A track sprocket has to be carried on the end of a 25 mm drive shaft and driven by it at up to 150 Nm, with 700 N of road load. Taking the shaft's 32 mm collar as datum, the sprocket's 8 mm web has its outer face at 38 mm and a 50.4 mm centre hole; a 6 mm steel flange plate with the same hole lies directly behind the web and is welded to this part, and an end plate pulled in by a screw bears on the part's outer end, the shaft itself stopping at 37.5 mm. The key is 8 x 7 x 32 mm with round ends, centred at 19 mm and standing 3 mm out of the shaft; ten parts a year work in mud.

Torque at the key decides the material. 150 Nm on a 12.5 mm radius is 12 kN, and the key's straight flank in the hub is 24 mm long and 3 mm high, which gives 167 MPa. S355 takes that with a factor of two and still welds well to the flange.

The boss is 38 mm long, half a millimetre past the shaft's end, so the end plate clamps the boss against the collar and not the shaft. Its body is 54 mm across up to 24 mm from the collar. There it steps down to 50 mm, and the step locates the flange plate for welding. The 50 mm length runs on through the web and centres the sprocket.

I turn and bore it in bar and then broach the keyway, 8 mm wide and 3.3 mm deep, which leaves 9 mm of steel outside it under the sprocket.

The part in build123d (millimetres):

```python
"""Hub boss. z runs outward along the shaft from the machine's middle; the collar's face, the datum, is at z = 332."""

from math import dist
from build123d import *

TRACK_Y = 360
SPROCKET_T = 20
SPROCKET_WEB = 8
HUB_PILOT = 50
HUB_FLANGE_T = 6
SHAFT_D = 25
DRIVE_CHAIN = dict(pitch=12.7, roller=8.5, inner=7.8, outer=16, plate=11.8, tooth=7, links=52)  # ISO 606 08B
CHAIN_Y = 312
COLLAR_Y = (CHAIN_Y + DRIVE_CHAIN["tooth"] / 2, 332)
HUB_END_Y = TRACK_Y + SPROCKET_T / 2
KEY_W, KEY_H, KEY_SINK = 8, 7, 4  # DIN 6885
CUT = Mode.SUBTRACT


def chamfered(profile):
    """The points (r, z) of a turned profile; a third number is the chamfer at that corner."""
    points = []
    for k, (r, z, *size) in enumerate(profile):
        for near in (profile[k - 1], profile[(k + 1) % len(profile)])[:1 + len(size)]:
            share = size[0] / dist((r, z), near[:2]) if size else 0
            points.append((r + (near[0] - r) * share, z + (near[1] - z) * share))
    return points


def turned(profile):
    with BuildPart() as piece:
        with BuildSketch(Plane.XZ):
            Polygon(*chamfered(profile), align=None)
        revolve(axis=Axis.Z)
    return piece.part


HUB_SEAT_Y = HUB_END_Y - SPROCKET_WEB - HUB_FLANGE_T
HUB_BOSS = [(12.5, COLLAR_Y[1], 0.8), (27, COLLAR_Y[1], 1), (27, HUB_SEAT_Y), (HUB_PILOT / 2, HUB_SEAT_Y), (HUB_PILOT / 2, HUB_END_Y, 1), (12.5, HUB_END_Y, 0.8)]

with BuildPart() as boss:
    add(turned(HUB_BOSS))
    Box(SHAFT_D / 2 + KEY_H - KEY_SINK + 0.3, KEY_W, 2 * HUB_END_Y, align=(Align.MIN, Align.CENTER, Align.MIN), mode=CUT)

result = boss.part
```
